A router's beam is a steel tube with 8 mm walls, 134 mm wide inside with 4 mm corner radii, and it is bolted down to a column at each end. Inside, on the tube's floor, something must take the bolts. They are M12 x 40, tightened to 35 kN, and come up through a 20 mm flange and the floor, which is milled to 7 mm there. From the column plate's inner face, outward positive, they stand at -14 and +117 mm, each 38 mm either side of the tube's centreline. A 56 mm cable way rises at +67 mm. Locating pins at -14 and +117 mm on the centreline end level with the floor. There is free length from -50 to +167 mm, and the part goes in from the tube's end. We need 600 a year.

Loose nuts inside the tube would be awkward to hold, so the threads belong in a plate welded to its floor. The floor alone is too thin: 35 kN on 7 mm of M12 thread is about 177 MPa in shear, more than S235 stands. A 12 mm plate brings that to 103 MPa, and the 40 mm bolt just passes through it, 20 + 7 + 12 = 39 mm.

It is laser-cut from S235, 173 x 120 mm. The width keeps it 3 mm clear of the tube's corner radii, so it lies flat, and leaves room for a weld along both sides.

The four M12 threads are tapped before it goes in, and the laser cuts the 56 mm cable hole. There are no pin holes, so the plate also closes the pins' holes from above.

CAD program (OpenSCAD, mm):

```openscad
// Beam pad.

$fn = 96;

FLANGE_U = [-29, 144];
FLANGE_BOLTS = [for (u = [-14, 117], v = [-38, 38]) [u, v]];
FLANGE_CABLES = [67, 0];
BUNDLE_HOLE = 56;
PAD_D = 120;
PAD_T = 12;
eps = 0.01;

module bore(places, d, depth) {
    for (p = places)
        translate([p[0], p[1], -eps])
            cylinder(d = d, h = depth + 2 * eps);
}

module rounded(w, h, r, t) {
    linear_extrude(t)
        offset(r)
            square([w - 2 * r, h - 2 * r], center = true);
}

module flange_plate(depth, t) {
    difference() {
        translate([(FLANGE_U[0] + FLANGE_U[1]) / 2, 0, 0])
            rounded(FLANGE_U[1] - FLANGE_U[0], depth, 2, t);
        bore([FLANGE_CABLES], BUNDLE_HOLE, t);
    }
}

difference() {
    flange_plate(PAD_D, PAD_T);
    bore(FLANGE_BOLTS, 12, PAD_T);
}
```
